Boards of up to 91 kg roll out over a shelf, and one roller may carry a whole board for a moment. This is the fixed axle inside such a roller. From the near lug's inner face, the far lug's inner face is at 602 mm; both lugs are 6 mm thick, with slots 12.5 mm wide that are open at the top. The roller's ball bearings, 20 mm bore and 12 mm wide, lie at 4 to 16 mm and at 584 to 596 mm. The shelf is welded, so the far lug may stand a millimetre or so off. The axle must not turn or jump out, and the roller should lift out after work at the near end only. The plant uses 180 a year.

The load is small, so ease of fitting shapes this axle. It is 25 mm C45 bright bar with both ends turned: seats of 20 for the bearings, then 12 mm spigots that drop into the slots. The worst stress is at the far spigot: 445 N x 5 mm / 170 mm3 = 13 MPa.

The near spigot is 5 long, 1 mm short of the lug's outer face. An M6 screw in its end, with a thick washer, therefore clamps the lug against the shoulder and stops the axle from turning or lifting. The far spigot is 10 long and only lies in its slot, with 2 mm between shoulder and lug, which takes up the weldment's error. Each seat is 16 long: the bearing and a spacer.

The part in OpenSCAD (millimetres):

```openscad
// Shelf axle.

$fn = 96;

PITCH = 1;  // M6
TAP_DRILL = 5;
END_GAP = 4;
END_PLAY = 2;
SHELF_TUBE = 50;
SHELF_HALF = 325;
SHELF_W = 2 * SHELF_HALF - SHELF_TUBE;
SHELF_LUG_T = 6;
SHELF_SPIGOT = 12;
eps = 0.01;

// A blind thread, drilled three pitches deeper, with the drill's point.
module tapped(d, depth) {
    drilled = depth + 3 * PITCH;
    rotate_extrude()
        polygon([
            [0, -eps],
            [d / 2, -eps],
            [d / 2, depth],
            [TAP_DRILL / 2, depth],
            [TAP_DRILL / 2, drilled],
            [0, drilled + 0.3 * TAP_DRILL]
        ]);
}

// Points [radius, z] of a turned end.
function end(out, r = SHELF_SPIGOT / 2, seat = 9.995) = [
    [0, -out],
    [r - 1, -out],
    [r, 1 - out],
    [r, 0],
    [seat - 0.5, 0],
    [seat, 0.5],
    [seat, END_GAP + 12],
    [12.5, END_GAP + 12]
];

bottom = end(SHELF_LUG_T - 1);
top = end(SHELF_LUG_T + 2 * END_PLAY);

difference() {
    rotate_extrude()
        polygon(concat(
            bottom,
            [for (i = [len(top) - 1 : -1 : 0]) [top[i][0], SHELF_W - top[i][1]]]
        ));
    translate([0, 0, 1 - SHELF_LUG_T])
        tapped(6, 16);
}
```
